This cover closes the upper back of a walking robot and carries its controls and fans. Sizes in mm from the middle of the hip axis: x left, y rear, z up.
- Fixing: M3 threads in the frame's rear edges at y 122, x ±131, z 530 and 670.
- The outer surface runs on from the breastplate, which ends at y 60 with its top at z 760, and from the battery door, which ends at z 498 with its face at y 168.
- Side plates lie 2.8 below that surface, from x ±179 outward.
- Two lifting eyes stand on the roof (z 708) at x ±108, y 94. Their rings are 36 across. The cover must come off while the robot hangs from them.
- It carries two 60 mm fans with 50 mm screw spacing, an emergency stop, two push buttons and a charge socket, the last four for 22 mm holes.
- 20 a year.

The cover has to leave rearward past two loaded lifting eyes. Each eye therefore gets a well, 52 mm wide round the 36 mm ring, that is open to the front. The well's floor has a 40 mm slot, open the same way.

Twenty a year don't pay for a mould, and the wells, bosses and faceted skin would be many pieces in sheet. I sinter it in one piece from PA12 and paint it. The skin is 2.5 mm thick and runs out to x ±188, so it overlaps the side plates by 9 mm. Seams are 1 mm.

Four 11 mm bosses reach in to the frame. Their screw heads sit on 3 mm floors deep inside, so short M3 screws do. The fans screw to small posts at y 158, which hold them 7.5 mm off the skin, behind five 52 × 5 mm slots each. The four controls share the flat rear face in 22.5 mm holes, with the stop button high in the middle.

CAD program (CadQuery, mm):

```python
"""Back cover."""

import math
from functools import cache
import cadquery as cq

CLEAR = {2.5: 2.9, 3: 3.4, 4: 4.5, 5: 5.5, 6: 6.6}
PILOT_HOLE = 2.3                              # for 2.9 thread-forming screws in nylon
CAGE_IN = 127
CAGE_OUT = 135
CAGE_BACK = 122
CAGE_TOP = 700
ROOF = 8
FAN_X = 62
FAN_Z = 600
FAN_SEAT = 158
FAN_SCREWS = [(-25, -25), (25, 25)]
STOP_Z, STOP_HOLE = 668, 22.5
PANEL = {"Power button": (-55, STOP_Z), "Reset button": (55, STOP_Z), "Charge socket": (0, 535)}
EYE, EYE_WELL, EYE_SLOT = (108, 94), 52, 40                 # lifting eyes, DIN 580 M8, sunk in the back cover
WALL, SEAM, BOSS_D, WELL_D, BOSS_FLOOR = 2.5, 1, 11, 6.6, 3
TORSO_BACK = 168
TORSO_FACETS = [
    [(0, -55, 750), (0, 100, 764), (90, 100, 764)],             # top
    [(0, -176, 622), (90, -176, 622), (0, -72, 748)],           # yoke
    [(0, -176, 622), (90, -176, 622), (0, -171, 484)],          # chest
    [(0, -171, 484), (90, -171, 484), (0, -122, 372)],          # midriff
    [(104, -176, 622), (88, -171, 484), (190, -137, 630)],       # chest wing
    [(104, -176, 622), (190, -137, 630), (188, -62, 738)],       # yoke wing
    [(88, -171, 484), (188, -130, 555), (82, -122, 372)],       # band wing
    [(180, -92, 492), (88, -112, 372), (152, -52, 372)],        # rib corner
    [(190, -137, 630), (209, -98, 631), (188, -131, 555)],      # flank bevels
    [(190, -137, 630), (209, -98, 631), (188, -62, 738)],
    [(172, -55, 752), (172, 100, 766), (209, 83, 726)],
    [(209, 0, 565), (209, 90, 565), (209, 0, 700)],             # flank
    [(209, 0, 565), (209, 90, 565), (181, 0, 400)],             # ribs
    [(181, 0, 400), (181, 90, 400), (152, 0, 350)],
    [(0, 106, 764), (90, 106, 764), (0, 168, 712)],             # back
    [(0, TORSO_BACK, 706), (90, TORSO_BACK, 706), (0, TORSO_BACK, 480)],
    [(0, 168, 480), (90, 168, 480), (0, 148, 340)],
    [(165, 168, 700), (165, 168, 560), (209, 120, 560)],
    [(165, 168, 560), (209, 120, 560), (130, 150, 372)],
    [(0, 0, 300), (90, 0, 300), (0, 90, 300)]]
BREAST_EDGE = [(85, 484, 8), (186, 555, 6), (188, 640), (188, 800)]          # seen from the front
ARMOUR_SEAM_Y = 60
BACK_SEAM_Z = 498
BACK_BOSSES = (530, 670)
FAR = 1000


def both_x(spots):
    return [(side * x, v) for x, v in spots for side in (1, -1)]


def moved(spots, u, v):
    return [(a + u, b + v) for a, b in spots]


def rods(start, d, spots, length=FAR):
    """Round bars at spots (x, z), running backward from y = start."""
    return cq.Workplane("XZ", origin=(0, start, 0)).pushPoints(spots).circle(d / 2).extrude(-length)


def faceted(facets, blend):
    """The sharp core of a symmetric body bounded by flat facets, lying blend inside them."""
    facets = [[cq.Vector(side * x, y, z) for x, y, z in facet] for facet in facets for side in (1, -1)]
    middle = sum((p for facet in facets for p in facet), cq.Vector()) * (1 / (3 * len(facets)))
    core = cq.Workplane("XY").box(FAR, FAR, FAR).translate(middle)
    for k, (a, b, c) in enumerate(facets):
        normal = (b - a).cross(c - a).normalized()
        normal = normal * math.copysign(1, normal.dot(a - middle))
        if k % 2 == 0 or abs(normal.x) > 1e-6:
            plane = cq.Plane(origin=a - normal * blend, normal=normal)
            core = core.cut(cq.Workplane(plane).box(4 * FAR, 4 * FAR, 2 * FAR, centered=(True, True, False)))
    return core.solids().val()


ROOF_TOP = CAGE_TOP + ROOF
CAGE_MID = (CAGE_IN + CAGE_OUT) / 2
BLEND = 15


@cache
def torso_core():
    return faceted(TORSO_FACETS, BLEND)


@cache
def torso_body(grow):
    """The torso with all edges blended; grow moves its whole surface outward."""
    shells = torso_core().shell([], BLEND + grow).Shells()
    outer = max(shells, key=lambda shell: shell.Area())
    return cq.Workplane(obj=cq.Solid.makeSolid(outer))


def eye_wells(floor, reach, corner, front):
    """Wells around both lifting eyes, from the floor up, with rounded rear corners."""
    x, y = EYE
    return (
        cq.Workplane("XY", origin=(0, 0, floor))
        .pushPoints(both_x([(x, (front + y + reach) / 2)]))
        .rect(2 * reach, y + reach - front)
        .extrude(FAR)
        .edges("|Z and >Y")
        .fillet(corner)
    )


def make_back_cover():
    """The wells for the lifting eyes are open to the front, so that it draws off while the robot hangs."""
    half, floor, r = BREAST_EDGE[-1][0], ROOF_TOP + 5, EYE_WELL / 2
    skin = torso_body(-1)

    cover = torso_body(0).cut(torso_body(-WALL))
    cover = cover.union(eye_wells(floor, r + WALL, 12 + WALL, ARMOUR_SEAM_Y + 5).intersect(skin))
    cover = cover.intersect(
        cq.Workplane("XY")
        .box(2 * half, FAR, FAR, centered=(True, False, False))
        .translate((0, ARMOUR_SEAM_Y + SEAM, BACK_SEAM_Z + SEAM))
    )

    # Bosses from the frame out to the skin, each with a well for an M3 button head
    bosses = both_x([(CAGE_MID, z) for z in BACK_BOSSES])
    cover = (
        cover.union(rods(CAGE_BACK, BOSS_D, bosses).intersect(skin))
        .cut(rods(CAGE_BACK - 1, CLEAR[3], bosses))
        .cut(rods(CAGE_BACK + BOSS_FLOOR, WELL_D, bosses))
    )

    fan_screws = [spot for x in (-FAN_X, FAN_X) for spot in moved(FAN_SCREWS, x, FAN_Z)]
    cover = (
        cover.union(rods(FAN_SEAT, 7, fan_screws).intersect(skin))
        .cut(rods(FAN_SEAT, PILOT_HOLE, fan_screws, 8))
    )

    vents = (
        cq.Workplane("XZ", origin=(0, CAGE_BACK, FAN_Z))
        .rarray(2 * FAN_X, 8, 2, 5)
        .rect(52, 5)
        .extrude(-FAR)
        .edges("|Y")
        .fillet(2)
    )
    cover = cover.cut(vents).cut(rods(CAGE_BACK, STOP_HOLE, [(0, STOP_Z), *PANEL.values()]))

    return (
        cover.cut(eye_wells(floor + WALL, r, 12, 0))
        .cut(eye_wells(floor, EYE_SLOT / 2, 12, 0))
    )


result = make_back_cover()
```
